- Stops the racking screw of a circuit breaker truck from being cranked until a handle bolt is out in the cubicle's slot. Each of the two handles carries one, turned half round about the screw.
- Datum: the screw's axis. The bolt's 4.5 mm holes lie 190 and 280 mm beside it when out, behind M4 threads in the handle; the bolt draws in 15 mm.
- The truck's wall is 7 mm behind the bolt's back. Level with the axis, two 12 mm guide rods cross this gap 26 mm either side of it, and two M8 hexagon heads, 13 mm across flats, stand 6.9 mm out from the wall at 43 mm.
- The screw's collar is 32 mm round with two flats 19 mm apart, and reaches 4.5 mm behind the bolt's back. The bolt must pass with the flats up to 15° off level.
- The beam's flanges lie 17 mm above and below the axis. A 14 mm high tongue and a 13.5 mm spring occupy the middle from 127 to 172 mm.
- Forced crank: 25 N m / 9 mm = 2.8 kN.
- 3000 a year; damp, dusty room.

The lock has to reach from the handle to the screw in a 7 mm gap that also holds screw heads. A flat 4 mm plate of S355 does that, laser cut and zinc plated.

- **Bar:** it runs from 8.5 to 16.6 mm off the axis. That leaves 1.5 mm to the tongue and 0.4 mm to the flange, and clears the spring and the guide rods. The M8 heads set the inner edge: a corner reaches 13 / √3 = 7.5 mm, so 1 mm is left however a head stops. An edge at 7.4 mm, as close to the tongue as to the flange, would clear a flat by 0.9 mm, but rub on a corner by 0.1 mm.
- **Tip:** over the last 20 mm the inner edge steps back to 12.5 mm. The tip, 4.1 mm high, then passes 3 mm over a level flat, and meets the collar's corner at 15°.
- **Load:** the collar presses the tip against the flange, only 0.4 mm away. The flange takes most of the 2.8 kN, so the thin tip need not carry it in bending.
- **Bolt out:** the tip ends 11.5 mm beside the axis. Its nearest corner is then about 17 mm from the axis, outside the collar's 16 mm radius, and the screw turns freely.
- **Ears:** two, with 4.5 mm holes 90 mm apart, take the handle's screws.

The model, in OpenSCAD:

```openscad
// Crank lock. Screwed to a handle bolt. Until that is out in the cubicle's slot, its tip lies between a flat of the lock collar and the beam's flange
// The origin is midway between the holes, on the face against the bolt's back. With the bolt out, the screw's axis is at x = -235, y = 0; z points away from the truck's wall

$fn = 96;

BEAM_H = 40;
BEAM_T = 3;
CRANK_LOCK_NEAR = 8.5;  // clears the M8 heads on the truck's wall, whose corners reach 7.5
CRANK_LOCK_Y = 11.5;
CRANK_LOCK_TIP_L = 20;
CRANK_LOCK_GAP = 25;  // the gap: between both tips
CRANK_LOCK_PLAY = 0.4;
HANDLE_Y = 235;
HANDLE_SPAN = 90;
LINK_T = 4;
eps = 0.01;

tip = CRANK_LOCK_Y - HANDLE_Y;
near = -CRANK_LOCK_NEAR;
far = BEAM_T - BEAM_H / 2 + CRANK_LOCK_PLAY;
end = HANDLE_SPAN / 2 + 7;
step = tip + CRANK_LOCK_TIP_L;
jaw = -CRANK_LOCK_GAP / 2;

function xy(p) = [p[0], p[1]];
function unit(v) = v / norm(v);

// The arc that rounds the corner here = (u, v, radius)
function corner(before, here, after) =
    let (
        p = xy(here),
        r = here[2],
        a = unit(xy(before) - p),
        b = unit(xy(after) - p),
        half = acos(a * b) / 2,
        centre = p + unit(a + b) * r / sin(half),
        first = p + a * r / tan(half) - centre,
        start = atan2(first[1], first[0]),
        turn = sign(cross(b, a)) * (180 - 2 * half),
        n = ceil($fn * abs(turn) / 360)
    )
    [for (i = [0 : n]) centre + r * [cos(start + turn * i / n), sin(start + turn * i / n)]];

// A polygon through corners (u, v, radius)
module outline(points) {
    n = len(points);
    polygon([
        for (i = [0 : n - 1])
            each corner(points[(i + n - 1) % n], points[i], points[(i + 1) % n])
    ]);
}

difference() {
    translate([0, 0, -LINK_T])
        linear_extrude(LINK_T)
            outline([
                [tip, far, 1], [end, far, 2],
                [end, 7, 5], [end - 14, 7, 5], [end - 14, near, 3],
                [14 - end, near, 3], [14 - end, 7, 5], [-end, 7, 5], [-end, near, 3],
                [step, near, 2], [step - 3, jaw, 2], [tip, jaw, 1]
            ]);
    for (x = [-HANDLE_SPAN / 2, HANDLE_SPAN / 2])
        translate([x, 0, -LINK_T - eps])
            cylinder(r = 2.25, h = LINK_T + 2 * eps);
}
```
